This cup is the flexible end of a vacuum gripper: it seals on flat sheet with a lip of 30 mm nominal diameter, folds shut under 0.6 bar of vacuum and lifts the sheet, which may be oily, burred or due for painting. It is fitted by hand, without tools or glue, to a hollow nipple; measured down from the nipple's flat shoulder, a 9 mm stem runs from 0 to 7 mm and a 10.7 mm bead from 7 to 11 mm, and the sheet lies at most 30 mm down at first touch. The cup carries 13.7 N in use and should hold until 27 N, take up 8 mm of height and 10° of tilt, and keep the bead off the sheet; 50,000 are needed a year.

I mould the cup in TPU of 60 Shore A, which stands oil and burrs and leaves no silicone on sheet due for painting.

The neck has a bore of 8 mm at the top, stretched 12.5% there by the stem to seal, and an 11 mm recess 5 mm deep for the bead. Below its ceiling, 14 mm above the lip, one fold and a conical lip close to a stack of about 4 mm. That gives 10 mm of travel and keeps the bead clear.

The waist opens to 17.5 mm. Halfway between that and the lip's edge is a 23.75 mm circle, good for 26.6 N at 0.6 bar, so the 27 N needs a pull test. The lower cone is 1.25 mm thick, a compromise between folding easily and buckling under overload.

Injection moulding needs side jaws for the waist. Their seams stop 0.8 mm above the lip plane, clear of the sealing land.

CAD program (FreeCAD, mm):

```python
"""Bellows cup. Z runs up the centre line from the plane of the free lip; the nipple's shoulder rests on the neck at z = 26."""

import FreeCAD as App
import Part
from FreeCAD import Vector
from math import cos, radians, sin, tan

HEIGHT = 26
LIP_D = 30
LIP_SLOPE = 35
RIM_H = 0.6  # the rim stands square to the lip's back
LAND_W = 0.25  # flat ring that first seals on the sheet
UNDER_SLOPE = 31  # the lip thickens toward the waist
WAIST_D = 20
WAIST_R = 0.8
FOLD_SLOPE = 31
CREST_D = 29.8
CREST_R = 1.5
SHOULDER_SLOPE = 41
FOLD_WALL = 1.25  # keeps the drawn-out fold from buckling inward before the lip lets go
SHOULDER_WALL = 1.5
GROOVE_R = 0.7  # inside the crest; the waist stretches by half to strip over it
NECK_D = 18
BLEND_R = 4
BORE_D = 8
BORE_L = 7
RECESS_D = 11  # room for the nipple's bead
RECESS_R = 0.5
CEILING_Z = 14  # flat underside of the neck
CEILING_R = 1
DRAFT = 0.5  # bore and recess
SEAM_W = 0.2
SEAM_H = 0.1
SEAM_Z = 0.8  # it ends on the lip's back, clear of the sealing land


def flank(r, z, slope, wall=0):
    """A straight flank of the half section through (r, z), or its parallel one wall higher: (gradient, height on the axis)."""
    gradient = tan(radians(slope))
    return gradient, z - r * gradient + wall / cos(radians(slope))


def at_radius(line, r):
    return r, line[0] * r + line[1]


def corner(a, b):
    """Where two flanks meet."""
    return at_radius(a, (b[1] - a[1]) / (a[0] - b[0]))


def overshoot(radius, below, above):
    """How far the sharp corner of two cones lies beyond its rounding, radially."""
    return radius * (cos(radians(above - below) / 2) / sin(radians(above + below) / 2) - 1)


def half_section(points, rounding):
    """A face in the XZ plane through the (r, z) points, with the corners in rounding {point: radius} rounded."""
    corners = [Vector(r, 0, z) for r, z in points]
    arcs = []
    for i, p in enumerate(corners):
        radius = rounding.get(points[i], 0)
        if not radius:
            arcs.append((p, p, p))
            continue
        back = (corners[i - 1] - p).normalize()
        ahead = (corners[(i + 1) % len(corners)] - p).normalize()
        half = back.getAngle(ahead) / 2
        length = radius / tan(half)
        middle = p + (back + ahead).normalize() * (radius / sin(half) - radius)
        arcs.append((p + back * length, middle, p + ahead * length))
    edges = []
    for i, (start, middle, end) in enumerate(arcs):
        edges.append(Part.LineSegment(arcs[i - 1][2], start).toShape())
        if points[i] in rounding:
            edges.append(Part.Arc(start, middle, end).toShape())
    return Part.Face(Part.Wire(edges))


RIM = (LIP_D / 2, RIM_H)
HEEL = (LIP_D / 2 - RIM_H * tan(radians(LIP_SLOPE)), 0)
WAIST = at_radius(flank(*RIM, -LIP_SLOPE), WAIST_D / 2 - overshoot(WAIST_R, LIP_SLOPE, FOLD_SLOPE))
CREST = at_radius(flank(*WAIST, FOLD_SLOPE), CREST_D / 2 + overshoot(CREST_R, FOLD_SLOPE, SHOULDER_SLOPE))
TOP = (NECK_D / 2, HEIGHT)
ROOT = at_radius(flank(*CREST, -SHOULDER_SLOPE), NECK_D / 2)
SEAM_LIP = flank(*RIM, -LIP_SLOPE, SEAM_H)
SEAM_FOLD = flank(*WAIST, FOLD_SLOPE, -SEAM_H)
SEAM_SHOULDER = flank(*CREST, -SHOULDER_SLOPE, SEAM_H)
SEAM_FOOT = corner(SEAM_LIP, flank(0, SEAM_Z, 0))
SEAM_WAIST = corner(SEAM_LIP, SEAM_FOLD)
SEAM_CREST = corner(SEAM_FOLD, SEAM_SHOULDER)
SEAM_ROOT = at_radius(SEAM_SHOULDER, NECK_D / 2 + SEAM_H)
SEAM_TOP = (NECK_D / 2 + SEAM_H, HEIGHT)
FOLD_INSIDE = flank(*WAIST, FOLD_SLOPE, FOLD_WALL)
SHOULDER_INSIDE = flank(*CREST, -SHOULDER_SLOPE, -SHOULDER_WALL)
MOUTH = (HEEL[0] - LAND_W, 0)
THROAT = corner(flank(*MOUTH, -UNDER_SLOPE), FOLD_INSIDE)
GROOVE = corner(FOLD_INSIDE, SHOULDER_INSIDE)
EAVE = corner(SHOULDER_INSIDE, flank(0, CEILING_Z, 0))
RECESS_TOP = (RECESS_D / 2, HEIGHT - BORE_L)
RECESS_FOOT = corner(flank(*RECESS_TOP, DRAFT - 90), flank(0, CEILING_Z, 0))
BORE_TOP = (BORE_D / 2, HEIGHT)
BORE_FOOT = corner(flank(*BORE_TOP, DRAFT - 90), flank(*RECESS_TOP, 0))

ORIGIN = Vector(0, 0, 0)
AXIS = Vector(0, 0, 1)

# Lip, fold and neck; their fine moulded grain is drawn smooth
outside = half_section(
    [(0, 0), HEEL, RIM, WAIST, CREST, ROOT, TOP, (0, HEIGHT)],
    {WAIST: WAIST_R, CREST: CREST_R, ROOT: BLEND_R},
)
cup = outside.revolve(ORIGIN, AXIS, 360)

# Seams
seam_face = half_section(
    [(0, SEAM_Z), SEAM_FOOT, SEAM_WAIST, SEAM_CREST, SEAM_ROOT, SEAM_TOP, (0, HEIGHT)],
    {SEAM_WAIST: WAIST_R - SEAM_H, SEAM_CREST: CREST_R + SEAM_H, SEAM_ROOT: BLEND_R - SEAM_H},
)
seam = seam_face.translated(Vector(0, -SEAM_W / 2, 0)).extrude(Vector(0, SEAM_W, 0))
cup = cup.multiFuse([seam, seam.rotated(ORIGIN, AXIS, 180)]).removeSplitter()

# Air way: underside of the lip, chamber, recess and bore
inside = half_section(
    [(0, 0), MOUTH, THROAT, GROOVE, EAVE, RECESS_FOOT, RECESS_TOP, BORE_FOOT, BORE_TOP, (0, HEIGHT)],
    {THROAT: WAIST_R + FOLD_WALL, GROOVE: GROOVE_R, EAVE: CEILING_R,
     RECESS_FOOT: CEILING_R, RECESS_TOP: RECESS_R},
)
cup = cup.cut(inside.revolve(ORIGIN, AXIS, 360))

result = cup
Part.show(result)
```
